After switching on, a winding machine has to find the zero angle of its core mandrels, and this part shows it to an inductive sensor; 120 are needed a year. It sits on the shaft's lower end, 16 mm in diameter and 24 long below a shoulder, with a flat 1 mm deep whose middle is 6 below that shoulder. The M8 sensor, which sees steel up to 1.5 mm away, points at the axis 17 below the shoulder with its face 32 from the axis, and the shaft turns at up to 150 rpm inside a closed cabinet.

An inductive sensor needs metal that comes and goes, so this is a steel disc with one gap in its rim. The rim is 62 mm across, which leaves 1 mm to the sensor's face. A notch made with a 12 mm cutter is 5 mm deep, so there the gap grows to 6 mm, four times the sensor's range. It is also wider than the 8 mm sensor.

The rim is 10 mm wide and centred on the sensor. Above it a 38 mm hub, 12 high, rests against the shaft's shoulder, which sets the height without measuring. An M5 set screw through the hub, 6 below the shoulder, presses on the shaft's flat and so fixes the angle too.

The part is turned from C45 bar with a 16 mm bore, then the notch is milled and the surface blackened. An 8 mm hole opposite the notch takes out about the same moment of weight.

The part in build123d (millimetres):

```python
"""Index cam. z = 0 is the hub's end, which rests against the shaft's shoulder, and z points down in the machine."""

import math
from build123d import *

UP = (0, 0, 1)
DOWN = (0, 0, -1)
RIGHT = (1, 0, 0)
BACK = (0, 1, 0)
CAM_D = 62
CAM_W = 10
CAM_NOTCH, CAM_NOTCH_Y = 12, -1 - CAM_D / 2
SLEEVE_D = 38
INDEX_CAM_L = 22


def at(x=0, y=0, z=0, way=UP, turn=0):
    """A place whose z axis points along way."""
    return Plane((x, y, z), x_dir=BACK if way[0] else RIGHT, z_dir=way).location * Rot(0, 0, turn)


def each(points, way=UP, turn=0):
    return [at(*p, way, turn) for p in points]


def boss(points, way, diameter, length, mode=Mode.ADD):
    with Locations(*each(points, way)):
        Cylinder(diameter / 2, length, align=(Align.CENTER, Align.CENTER, Align.MIN), mode=mode)


def drill(points, way, diameter, depth):
    boss(points, way, diameter, depth, Mode.SUBTRACT)


def turned(*profile, mode=Mode.ADD):
    """Revolves an outline of (diameter, z) about the z axis; a third number rounds that corner."""
    with BuildSketch(Plane.XZ) as outline:
        with BuildLine():
            Polyline((0, profile[0][1]), *[(c[0] / 2, c[1]) for c in profile], (0, profile[-1][1]), close=True)
        make_face()
        for c in profile:
            if len(c) > 2:
                fillet(outline.vertices().sort_by_distance((c[0] / 2, c[1], 0))[0], c[2])
    revolve(outline.sketch, Axis.Z, mode=mode)


def journals(start, *steps, edge=0.5):
    """A turned body from z = start through steps of (diameter, up to z), with a lead-in wherever a ring slides up onto a larger diameter."""
    sizes, profile, z = [0, *[d for d, top in steps], 0], [], start
    for n, (d, top) in enumerate(steps, 1):
        profile += [(d - 2 * edge, z), (d, z + edge)] if d > max(sizes[:n]) else [(d, z)]
        profile += [(d, top - edge), (d - 2 * edge, top)] if d > max(sizes[n + 1:]) else [(d, top)]
        z = top
    turned(*profile)


def seat(diameter, mouth, floor, edge=0.5):
    """A fitting bore along z, with a lead-in at its mouth."""
    turned((diameter + 2 * edge, mouth), (diameter, mouth + math.copysign(edge, floor - mouth)), (diameter, floor), mode=Mode.SUBTRACT)


def cam_body(shaft, length):
    """A rim whose notch marks home; the hole opposite balances it."""
    journals(0, (SLEEVE_D, length - CAM_W), (CAM_D, length))
    seat(shaft, 0, length)
    drill([(0, CAM_NOTCH_Y, length)], DOWN, CAM_NOTCH, CAM_W)
    drill([(0, 25, length)], DOWN, 8, CAM_W)


with BuildPart() as cam:
    cam_body(16, INDEX_CAM_L)
    drill([(0, 0, 6)], RIGHT, 5, SLEEVE_D / 2)

result = cam.part
```
